One of a pair, this bracket holds a rocking air cylinder's pivot below an actuator housing, in room air. Measure from the housing's face, from the midpoint between its two M6 threads (47.5 mm apart, 10 mm deep), and from the cylinder's mid-plane. The threads are 38 mm from that plane. The pivot axis is 109.1 mm off the face and 49 mm to one side of the midpoint. Its bronze bush, 12 x 16 x 10, is centred 43 mm from the mid-plane and has to be closed slightly onto an 11.92 mm trunnion.

The cylinder's lugs reach 37.5 mm from the mid-plane, between about 60 and 100 mm off the face. The bracket's share of the thrust is 262 N, pulling away from the housing at 24 to 31° from square, toward the pivot's side. 400 a year.

The pull's line settles the shape. Carried back to the housing face, it lands between 1 and 17 mm from the foot's midpoint, always between the screws. A foot 63 mm long with a post leaning over to the pivot is therefore pulled, not levered off.

It is milled from 6061-T6 plate from both sides. The post is 31 mm wide, and bending at its elbow is under 5 MPa, so strength does not set that size.

The foot lies 32 to 44.5 mm from the mid-plane; carried straight up, it would hit the lugs. The limb steps out to 38.5 to 47.5 mm and clears them by 1 mm.

The eye is bored 16 mm for the bush and slit 2.4 mm to the edge. An M4 pinch screw, 12 mm beyond the axis, closes it and takes out some of the play: at 1 N m the bush closes by 0.02 mm, which leaves 0.06 of the 0.08 mm for the trunnion to turn in.

The part in CadQuery (millimetres):

```python
"""Front bracket, drawn upside down: z points away from the housing.

The housing's face is at z = 44.5, the midpoint between the two threads at x = -20.5
and the cylinder's mid-plane at y = 0; the bracket lies on the -y side.
"""

from math import cos, radians, sin
import cadquery as cq

HEIGHT = 44.5
SHAFT_Z = 19
CLEAR = {3: 3.4, 4: 4.5, 5: 5.5, 6: 6.6}  # ISO 273 clearance holes
ARM_RISE = 11
SLIT_W = 2.4
CRANK_L = 47
CRANK_ANGLE = 64
SHIM_T = 1
CLEVIS_EYE = 23
LEAN = 24.5
STROKE = 20
CYL_REAR = -3
CYL_L, ROD_OUT = 44 + STROKE, 7  # ISO 21287, bore 32
CYL_FRONT = CYL_REAR - CYL_L
ROD_END = CYL_FRONT - ROD_OUT
POST_X, POST_W, FOOT_L, FOOT_H, FOOT_PITCH, FOOT_SCREW_Y, ROOT_R = -20.5, 31, 63, 15, 47.5, 38, 1.7
FOOT_IN, FOOT_OUT, LIMB_IN, LIMB_OUT, JOG_FROM, JOG_TO, JOG_STEP, ELBOW_Z = 32, 44.5, 38.5, 47.5, 84, 106, 1, 95
EYE_TOP = 11
EYE_END = 17
EYE_CHAMFER = 1
PINCH_X = 12
PIVOT_BUSH_D = 16
EYE_SINK = 20.5
LIMB_Y = (LIMB_IN + LIMB_OUT) / 2
PIN_X = -CRANK_L * cos(radians(ARM_RISE + CRANK_ANGLE))
PIN_Z = SHAFT_Z + CRANK_L * sin(radians(ARM_RISE + CRANK_ANGLE))
REACH = CLEVIS_EYE + SHIM_T - ROD_END
PIVOT_X = PIN_X + REACH * sin(radians(LEAN))
PIVOT_Z = PIN_Z + REACH * cos(radians(LEAN))
FRONT = -1
FEET = [(POST_X + e * FOOT_PITCH / 2, FRONT * FOOT_SCREW_Y) for e in (-1, 1)]


def bracket_outline(root=ROOT_R):
    """Corners (x, z) or (x, z, radius)."""
    left, right, ledge = POST_X - POST_W / 2, POST_X + POST_W / 2, HEIGHT + FOOT_H
    heel, toe, top, end = POST_X - FOOT_L / 2, POST_X + FOOT_L / 2, PIVOT_Z + EYE_TOP, PIVOT_X + EYE_END
    return [(heel, HEIGHT), (toe, HEIGHT), (toe, ledge), (right, ledge, root), (right, ELBOW_Z, 6),
            (end, ELBOW_Z + end - right, 3), (end, top, EYE_CHAMFER), (left + top - JOG_TO, top, 3),
            (left, JOG_TO, 3), (left, ledge, root), (heel, ledge)]


side = FRONT

top = PIVOT_Z + EYE_TOP
jog = [(FOOT_IN, HEIGHT), (FOOT_OUT, HEIGHT), (FOOT_OUT, JOG_FROM), (FOOT_OUT + JOG_STEP, JOG_FROM + JOG_STEP),
       (LIMB_OUT, JOG_TO), (LIMB_OUT, top), (LIMB_IN, top), (LIMB_IN, JOG_TO), (FOOT_IN, JOG_FROM)]

corners = bracket_outline()
bracket = cq.Workplane("XZ").polyline([c[:2] for c in corners]).close().extrude(LIMB_OUT)
for x, z, radius in [c for c in corners if len(c) > 2]:
    corner = cq.selectors.NearestToPointSelector((x, side * LIMB_OUT / 2, z))
    bracket = bracket.edges(corner).fillet(radius)

slit = (
    cq.Workplane("XZ")
    .moveTo(PIVOT_X + EYE_END, PIVOT_Z)
    .rect(2 * EYE_END, SLIT_W)
    .extrude(LIMB_OUT)
)
bracket = bracket.cut(slit)

# the limb steps out round the cylinder's lugs
limb = (
    cq.Workplane("YZ")
    .polyline([(side * y, z) for y, z in jog])
    .close()
    .extrude(FOOT_L, both=True)
)
bracket = bracket.intersect(limb)

bracket = (
    bracket.copyWorkplane(cq.Workplane("XZ", origin=(0, side * LIMB_OUT, 0)))
    .pushPoints([(PIVOT_X, PIVOT_Z)])
    .cskHole(PIVOT_BUSH_D, EYE_SINK, 90)
)
bracket = (
    bracket.copyWorkplane(cq.Workplane("XY", origin=(0, 0, HEIGHT + FOOT_H)))
    .pushPoints(FEET)
    .hole(CLEAR[6], FOOT_H)
)
pinch = [(PIVOT_X + PINCH_X, side * LIMB_Y)]
bracket = (
    bracket.copyWorkplane(cq.Workplane("XY", origin=(0, 0, top)))
    .pushPoints(pinch)
    .hole(4)
)
bracket = (
    bracket.copyWorkplane(cq.Workplane("XY", origin=(0, 0, top)))
    .pushPoints(pinch)
    .hole(CLEAR[4], EYE_TOP)
)

result = bracket
```
